On a cable reel, a counter slides across the drum on two guide rods. One plate at each end ties the rods to the frame. All positions are from the drum's axis.

- Frame: a 19 mm tube bent to a centre radius of 272 mm, in a plane 125 mm from the reel's middle.
- Rods: 12 mm across, at radius 252 mm, at 52.5° and 32.2° above level. Their end faces stand 123 mm from the reel's middle, and each has an M5 thread.
- At the end of travel a 15 mm round bush on a rod strikes the plate.
- Cable pull puts up to 400 N on one rod end, square to the rod.
- Rain and dirty water.
- 600 a year.

Both rods lie just inside the curved tube, so a flat arc-shaped strip welded to the tube's inner side reaches them. It is laser-cut from 4 mm mild steel, and painted with the frame after welding, against rain and dirty water. That thickness, centred on the tube, puts the inner face exactly at the rods' ends.

The outer edge follows the tube's inside at radius 262.5 mm and gives about 111 mm of weld. The inner edge lies 8 mm inside the rods' centres, so the 15 mm bush lands on full metal.

Two 5.5 mm holes take M5 screws from outside. Their play lets the rods settle parallel after welding. At 400 N the bearing stress in a hole is 400/(5 × 4) = 20 MPa. The same blank serves both sides of the reel.

The model, in CadQuery:

```python
"""Rod plate."""

import math
import cadquery as cq

TUBE = 19
HOOP_R = 272
ROD_R = 252
ROD_ANGLES = (52.5, 32.2)
ROD_PLATE_T = 4
ROD_PLATE_EDGE = 8


def sin(a):
    return math.sin(math.radians(a))


def cos(a):
    return math.cos(math.radians(a))


def polar(r, a):
    return r * cos(a), r * sin(a)


RODS = [polar(ROD_R, a) for a in ROD_ANGLES]  # from the hub
CLEAR = {1.6: 1.8, 2: 2.2, 2.5: 2.7, 3: 3.4, 4: 4.5, 5: 5.5, 6: 6.6, 8: 9}


outer, inner = HOOP_R - TUBE / 2, ROD_R - ROD_PLATE_EDGE
first, last = ROD_ANGLES[0] + 2, ROD_ANGLES[1] - 2
middle = (first + last) / 2
plate = (
    cq.Workplane("XY")
    .moveTo(*polar(outer, first))
    .threePointArc(polar(outer, middle), polar(outer, last))
    .lineTo(*polar(ROD_R, last))
    .threePointArc(polar(inner + 2.4, last + 0.55), polar(inner, last + 2))
    .threePointArc(polar(inner, middle), polar(inner, first - 2))
    .threePointArc(polar(inner + 2.4, first - 0.55), polar(ROD_R, first))
    .close()
    .extrude(ROD_PLATE_T)
    .faces(">Z")
    .workplane(origin=(0, 0, ROD_PLATE_T))
    .pushPoints(RODS)
    .hole(CLEAR[5])
)

result = plate
```
